- Holds the fixed end of a small cable chain under a steel tube.
- Datum: the point midway between the chain bracket's two screws, on the face where the bracket seats.
- Chain bracket: 50 x 50 mm, 4 mm thick, two M5 screws 16 mm apart in a line parallel to the tube. It hangs below the seat.
- Tube: flat underside 10 mm above the seat. Its near edge is 16 mm from the datum and it is 40 mm wide. Welding to it is allowed.
- Load: chain and hose, about 20 N, at up to 3 m/s².
- The tube's frame is painted as a whole; damp surroundings.
- 20 a year.

The seat lies 10 mm below the tube, so a flat 10 mm plate bridges the gap without a bend or a spacer. It is laser-cut from S235, 55 x 56 mm with 4 mm corners, and welded under the tube, which it overlaps by about 19 mm.

The load is only some 20 N, so the thread sets what the thickness must give. An M5 x 10 screw passes the 4 mm bracket and still has 6 mm of steel to hold in. No nuts need to be held above the plate, and both screws are driven from below.

The two holes are drilled and tapped after welding, so that the weld's pull does not shift them. Paint follows with the frame.

The part in CadQuery (millimetres):

```python
"""Chain tab, drawn upside down: the chain's seat looks up at z = 0, and the tube lies below, toward -x."""

import cadquery as cq

SMALL_CHAIN_WIDE = 56
ARM_PAD_T = 10
TAB_W, TAB_L = 56, 55

foot_y = SMALL_CHAIN_WIDE / 2 - 20

tab = (
    cq.Workplane("XY", origin=(20 - TAB_L / 2, 0, -ARM_PAD_T))
    .box(TAB_L, TAB_W, ARM_PAD_T, centered=(True, True, False))
    .edges("|Z")
    .fillet(4)
    .faces(">Z")
    .workplane(origin=(0, 0, 0))
    .pushPoints([(0, -foot_y), (0, foot_y)])
    .hole(5)
)

result = tab
```
